Users clamp a KF25 vacuum line to the top of a rotary vane pump, and this part is the port they clamp to. Heights are from its seat in the housing, which is the floor of a round well 46 mm across and 6 mm deep.

In the seat is a counterbore, 32 mm across and 1.5 mm deep, for a 26.5 x 2 mm O-ring. A G3/4 thread follows, down to -16 mm. A loose screen cup, 24 mm across, has its rim at -13.2 mm and must not rise. Below it the gas goes on through an 18 mm passage and then a 16 mm one.

Inside there is vacuum down to 0.03 mbar, at times with damp air; outside is the atmosphere. Lines are clamped and removed often, and the screen comes out yearly for washing. The clamp must close above the housing. We build 3,000 pumps a year, with one such port each.

A bare sealing face that meets damp air and repeated clamping should need no coating, so I turn the port from 304 stainless bar and passivate it.

KF25 fixes the rim at 40 x 3 mm with a 15° back, and the recess at 26.2 x 2.5 mm. At 27 mm high, the rim's face stands 21 mm above the housing, and a 28 mm neck leaves the clamp about 6 mm below the rim's back.

The threaded stub is 13 mm long. It ends 0.2 mm above the screen and keeps it down. The 35 mm body covers the counterbore and seats metal to metal. Under it a 26.44 mm collar, 1.2 mm high, centres the O-ring and stops the vacuum drawing it inward.

A 17 mm hexagon, broached right through, takes the key, so the body needs no flats for a spanner. Nothing in it stops the key, and the screen's gauze lies 48 mm below the rim's face, so use a hexagon bit that reaches in 40 mm at most, or it can tear the gauze. Its area, 0.866 x 17.1² = 253 mm², exceeds the 201 mm² of the 16 mm passage. The thinnest wall, at the thread relief, is 1.9 mm.

CAD program (OpenSCAD, mm):

```openscad
// Inlet flange.

$fn = 96;

EDGE_BREAK = 0.3;
G34 = 26.44;
// KF25 flange
KF_D = 40;
KF_RIM = 3;
KF_RECESS = 26.2;
KF_DEPTH = 2.5;
KF_NECK = 28;
KF_ANGLE = 15;
PORT_MOUTH = 20;
STUB_L = 13;
RELIEF_D = 23.6;
RELIEF_L = 4;
RING_LAND = 1.2;  // a collar under the seat centres the O-ring, and backs it against the vacuum
INLET_H = 27;
INLET_BODY_D = 35;
INLET_BODY_H = 16;
INLET_KEY = 17;  // the inlet is screwed in with a hexagon key
eps = 0.01;

// A hexagonal prism, sized across its flats.
module hexagon(across, height) {
    cylinder(r = across / 2 / cos(30), h = height, $fn = 6);
}

// A KF25 flange on a G3/4 stub; the body's seat lies at z = 0.
module kf_fitting(height, body_d, body_h, bore) {
    body = body_d / 2;
    rim = KF_D / 2;
    recess = KF_RECESS / 2;
    c = EDGE_BREAK;
    back = height - KF_RIM;
    floor_z = height - KF_DEPTH;

    rotate_extrude()
        polygon([
            [bore / 2, -STUB_L],
            [G34 / 2 - 1.3, -STUB_L],
            [G34 / 2, 1.3 - STUB_L],
            [G34 / 2, -RELIEF_L],
            [RELIEF_D / 2, -RELIEF_L],
            [RELIEF_D / 2, -RING_LAND],
            [G34 / 2, -RING_LAND],
            [G34 / 2, 0],
            [body - c, 0],
            [body, c],
            [body, body_h - c],
            [body - c, body_h],
            [KF_NECK / 2, body_h],
            [KF_NECK / 2, back - (rim - KF_NECK / 2) * tan(KF_ANGLE)],
            [rim - c, back - c * tan(KF_ANGLE)],
            [rim, back + c],
            [rim, height - c],
            [rim - c, height],
            [recess + c, height],
            [recess, height - c],
            [recess, floor_z],
            [PORT_MOUTH / 2, floor_z],
            [bore / 2, floor_z - (PORT_MOUTH - bore) / 2]
        ]);
}

difference() {
    kf_fitting(INLET_H, INLET_BODY_D, INLET_BODY_H, INLET_KEY);
    translate([0, 0, -STUB_L - eps])
        hexagon(INLET_KEY + 0.1, STUB_L + INLET_H + 2 * eps);
}
```
